Please design the hidden hub of a twisting cube puzzle. It carries six thread-forming M3 × 0.5 screws, one along each direction of three square axes that meet at the cube's middle, which is the datum.

Each screw's thread runs from 12.5 mm down to 4.5 mm from the middle, and a plain 2.3 mm tip ends at 3.5 mm. Owners turn the screws half a millimetre in or out to set the puzzle's firmness, many times over, and the setting must hold by itself.

Six spring-loaded centres turn on the screws. Their inner ends come down to 12.5 mm and must not rest on the hub. Everything else stays outside a sphere of 12.5 mm radius.

A screw normally pulls with 3 to 10 N; if someone prises a face out, with 70 N. The hub is used indoors, with a trace of silicone oil. We need 1,000,000 a year.

The setting has to hold by friction in a thread that is turned again and again, so I choose PA6, which is tough enough to take a formed thread without cracking.

Six equal arms end 11.8 mm from the middle, 0.7 mm short of the centres. Below a short lead-in the pilot holes taper from 2.5 to 2.3 mm, and about 6.5 mm of full thread grips. At 70 N the ring of plastic round the thread, 6.4 mm outside and 3 mm inside, sees 70 / 25 = 2.8 MPa.

It is injection moulded, parted through four arms, with slides for their ends and holes. The arms thicken by 1 degree toward the 10 mm hub, so the two upright ones leave the mould. The holes run on to 1.6 mm from the middle: that gives the tips room when a screw is tightened, and leaves no thick lump to sink.

The part in CadQuery (millimetres):

```python
"""Core."""

from math import radians, tan
import cadquery as cq

DRAFT = 1                   # degrees, on the arms; the holes have half
BORE_D = 3.2
ARM_ROOT, ARM, ARM_D, HUB_D = 3.5, 11.8, 6.4, 10
PILOT_D, PILOT_FLOOR = 2.5, 1.6
PITCH = 0.5


def pilot_hole():
    """For a thread-forming M3 screw, with a lead-in of one pitch."""
    return (
        cq.Workplane("XZ")
        .polyline([
            (0, PILOT_FLOOR),
            (PILOT_D / 2 - (ARM - PILOT_FLOOR) * tan(radians(DRAFT / 2)), PILOT_FLOOR),
            (PILOT_D / 2, ARM - PITCH),
            (BORE_D / 2, ARM),
            (0, ARM),
        ])
        .close()
        .revolve(360, (0, 0, 0), (0, 1, 0))
    )


FACES = {"Yellow": (0, 0, -1), "Red": (1, 0, 0), "Green": (0, -1, 0), "Orange": (-1, 0, 0), "Blue": (0, 1, 0), "White": (0, 0, 1)}

core = cq.Workplane("XY").sphere(HUB_D / 2).rotate((0, 0, 0), (0, 0, 1), 45)
for out in FACES.values():
    arm = (
        cq.Workplane(cq.Plane((0, 0, 0), normal=out))
        .workplane(offset=ARM_ROOT)
        .circle(ARM_D / 2 + (ARM - ARM_ROOT) * tan(radians(DRAFT)))
        .extrude(ARM - ARM_ROOT, taper=DRAFT)
    )
    core = core.union(arm)
for out in FACES.values():
    core = core.cut(cq.Workplane(obj=pilot_hole().val().moved(cq.Location(cq.Plane((0, 0, 0), normal=out)))))

result = core
```
